To change the battery of a service robot, one takes off this cover at the back of the base.

Datum: middle of the robot, floor level, and the rear face of the steel plate on the battery. Distances go rearward from that face.
- Opening: 240 mm wide, from 59 to 201 mm above the floor. The neighbouring shells form one smooth surface that the door must continue. At 155 mm height it lies 22 mm back in the middle and 13 mm back at the sides; near the bottom it comes about 9 mm closer.
- The battery plate is 4 mm thick, with M4 threads 100 mm left and right of the middle, 80 and 180 mm up.
- Two battery terminals stand out 14 mm, 26 to 44 mm left and right of the middle and 150 to 178 mm up, and their leads rise from them. The heads of the plate's own screws stand out 6 mm.
- The electronics behind the door need some air.
- Removed with a hex key; no screw may stick out.
- Kicks and knocks of 100 N.
- 100 a year.

The door is a curved skin that must also stand on a flat plate some way behind it. A formed sheet would need separate standoffs glued in. Sintered PA12 gives skin and standoffs in one piece, and paint matches it to the shells.

The skin is 3 mm thick and repeats the base's surface. It leaves 0.3 mm at each side and 0.6 mm at top and bottom. Sintering can stray by 0.3%, which is 0.7 mm over the width of 239.4 mm and more than both side gaps together. The side edges are therefore sanded to that width before painting, so that the door comes off without scraping. Inside, the skin clears the terminals by 4 mm.

Four Ø13 bosses run from the skin to the battery plate. The M4 × 8 screws go down Ø7.6 wells and clamp 4.6 mm of nylon, so their heads lie inside the surface. A stray of 0.3% also shifts each hole by 0.3 mm sideways and 0.15 mm in height, together 0.34 mm, but the Ø4.5 holes leave the screws only 0.25 mm and the wells leave their heads 0.3 mm. The holes must therefore become Ø5 and the wells Ø8, and the door is centred in its opening before the screws are tightened. The remaining 3.4 mm of thread stays within the 4 mm plate and cannot touch the battery. A knock on a boss passes into steel. Between the bosses the skin bends: a flat strip of PA12 (1700 MPa), 141 mm high, 3 mm thick and clamped at bosses 200 mm apart, gives 8 mm under 100 N in the middle. The curve makes the skin stiffer, but nothing shows that it stays off the terminals 4 mm behind it. Two Ø10 posts without screws must therefore be added from the skin to the battery plate, 57 mm left and right of the middle and 164 mm up, just outside the terminals. They shorten the span there to 114 mm, over which the same strip gives about 2 mm.

Seven slots of 3 × 22 mm in the middle give 460 mm² for air and are too narrow for a finger.

CAD program (CadQuery, mm):

```python
"""Rear door. x = 0 is the middle of the robot and z = 0 the floor; y points rearward, and the rear face of the battery plate lies at y = 240."""

import math
import cadquery as cq

SKIRT_Z = (47, 59)
WAIST_Z = 201
SHELL_WALL = 3
SEAM = 0.3
FLANK_ROWS = [(35, 177, 0, -246, 249), (95, 182, 0, -255, 257), (155, 183, 0, -257, 262), (215, 179, 0, -249, 260)]
NOSE, TAIL, NOSE_FULL, TAIL_FULL = 0.325, 0.16, 3.3, 3  # the round ends' shares of the length, and how full they are
REAR_DOOR_HALF = 120  # the battery passes it
BATTERY_SIZE = (230, 162, 104)
BATTERY_Y = 155
BATTERY_PLATE_T = 4
BATTERY_BACK = BATTERY_Y + BATTERY_SIZE[1] / 2
Z = cq.Vector(0, 0, 1)
CLEARANCE = 4.5  # M4
COUNTERBORE = 7.6
GRIP = 4.6


def rounded_end(half, reach, full, count=16):
    """Points of half a superellipse, from +half round to -half."""
    turns = [math.pi * k / count for k in range(count + 1)]
    sizes = [(abs(math.cos(t)) ** full + abs(math.sin(t)) ** full) ** (-1 / full) for t in turns]
    return [(half * r * math.cos(t), reach * r * math.sin(t)) for t, r in zip(turns, sizes)]


def plan(z, half, spread, front, rear):
    """The base's outline at one height: a round nose and a squarer tail, with straight sides between them."""
    nose, tail = NOSE * (rear - front), TAIL * (rear - front)
    ends = [
        [(-u, front + nose - v) for u, v in rounded_end(half, nose, NOSE_FULL)],
        [(u, rear - tail + v) for u, v in rounded_end(half, tail, TAIL_FULL)],
    ]
    return [cq.Vector(x * (1 + spread / 1000 * y / half), y, z) for end in ends for x, y in end]


def skin(rings, wall):
    """A smooth solid through rings of points; with a wall, the room that lies that far inside it."""
    count, last, wires = len(rings[0]), len(rings) - 1, []
    for j, ring in enumerate(rings):
        normals = []
        for i, point in enumerate(ring):
            before = (point - ring[i - 1]).normalized()
            after = (ring[(i + 1) % count] - point).normalized()
            rises = [rings[k + 1][i] - rings[k][i] for k in (j - 1, j) if 0 <= k < last]
            rise = sum((r * r.Length**-2 for r in rises), cq.Vector())
            normals.append((before + after).cross(rise).normalized())
        middle = sum(ring, cq.Vector()) * (1 / count)
        way = math.copysign(wall, normals[0].dot(ring[0] - middle))
        if j in (0, last):  # the end rings stay flat
            level = sum(n.z for n in normals) / count
            normals = [n + Z * (level - n.z) for n in normals]
        moved = [point - n * way for point, n in zip(ring, normals)]

        nose, tail = moved[: count // 2], moved[count // 2 :]
        out, back = (tail[0] - nose[-1]).normalized(), (nose[0] - tail[-1]).normalized()
        ends = [
            cq.Edge.makeSpline(
                e,
                tangents=[a * (e[1] - e[0]).Length, b * (e[1] - e[0]).Length],
                parameters=list(range(len(e))),
                scale=False,
            )
            for e, a, b in ((nose, back, out), (tail, out, back))
        ]
        sides = [cq.Edge.makeLine(nose[-1], tail[0]), cq.Edge.makeLine(tail[-1], nose[0])]
        wires.append(cq.Wire.assembleEdges([ends[0], sides[0], ends[1], sides[1]]))
    return cq.Solid.makeLoft(wires)


def flank(wall=0):
    return skin([plan(*row) for row in FLANK_ROWS], wall)


def fix_points(y):
    """The four screw places at one depth, facing rearward."""
    return cq.Workplane("ZX", origin=(0, y, 130)).rarray(100, 200, 2, 2)


plate_back = BATTERY_BACK + BATTERY_PLATE_T
seat = plate_back + GRIP

# bosses that stand on the battery plate
bosses = fix_points(plate_back).circle(13 / 2).extrude(GRIP + 15).intersect(cq.Workplane(obj=flank(1)))

bottom, top = SKIRT_Z[1] + 2 * SEAM, WAIST_Z - 2 * SEAM
door = (
    cq.Workplane("XY", origin=(0, 240, (bottom + top) / 2))
    .box(2 * (REAR_DOOR_HALF - SEAM), 80, top - bottom)
    .intersect(cq.Workplane(obj=flank()))
    .cut(cq.Workplane(obj=flank(SHELL_WALL)))
    .union(bosses)
)

# vents
door = door.cut(cq.Workplane("XY", origin=(0, 258, 128)).rarray(8, 1, 7, 1).box(3, 12, 22))

# counterbored clearance holes
door = door.cut(fix_points(plate_back).circle(CLEARANCE / 2).extrude(GRIP + 20))
door = door.cut(fix_points(seat).circle(COUNTERBORE / 2).extrude(20))

result = door
```
